- Covers an opening in a drone's avionics deck and carries the flight controller. Removing it gives access to a circuit board below.
- Datum: centre of the opening, on the deck's top face, x forward, in mm.
- Opening: 132 along x, 124 along y, corner radius 14.
- Deck threads: M3 at (±30, ±68).
- Flight controller: 72 x 48, 90 g, centred on top, on a soft pad of 68 x 44. It senses motion, so its base must not flutter.
- Two cables with plugs go down to the board, at (±52, 46), through 22 diameter rubber grommets made for a 2 mm plate.
- Room: other units stand at x = ±73 and from y = ±79.
- Under a canopy, but damp.
- One per aircraft, 60 a year.

A flat plate is enough here, since the load is a 90 g box. The grommets ask for 2 mm, and over a 124 mm opening that is stiff for so little mass. Any aluminium would be equally stiff; 7075-T6 is harder to bend when someone leans on the open deck.

The plate measures 144 x 148 mm. Along x it overlaps the opening by 6 mm and stops 1 mm short of the neighbouring units. Along y it overlaps by 12 mm, which makes room for the four M3 screws, each 6 mm from the edge.

The 22 mm cable holes lie outside the controller's footprint but wholly over the opening, so the cables drop straight past the rim of the board, a 116 mm disc under the middle of the opening, and turn in to it.

Everything is in one plane, so the laser cuts it in one go. Tumbling rounds the edges before black anodising.

The model, in FreeCAD:

```python
"""Deck hatch."""

import FreeCAD as App
import Part
from FreeCAD import Vector

CLEAR = {2: 2.4, 3: 3.4, 4: 4.5, 5: 5.5, 6: 6.6, 8: 9, 10: 10.2}
HATCH = (144, 148)
HATCH_T = 2
HATCH_SCREWS = [(x, y) for x in (-30, 30) for y in (-68, 68)]
DECK_PORTS = [(-52, 46), (52, 46)]
DECK_PORT_D = 22

hatch = Part.makeBox(*HATCH, HATCH_T, Vector(-HATCH[0] / 2, -HATCH[1] / 2, 0))
corners = [e for e in hatch.Edges if abs(e.CenterOfMass.z - HATCH_T / 2) < 1e-6]
hatch = hatch.makeFillet(16, corners)

holes = [Part.makeCylinder(CLEAR[3] / 2, HATCH_T + 2, Vector(x, y, -1)) for x, y in HATCH_SCREWS]
holes += [Part.makeCylinder(DECK_PORT_D / 2, HATCH_T + 2, Vector(x, y, -1)) for x, y in DECK_PORTS]
hatch = hatch.cut(holes)

result = hatch
Part.show(result)
```
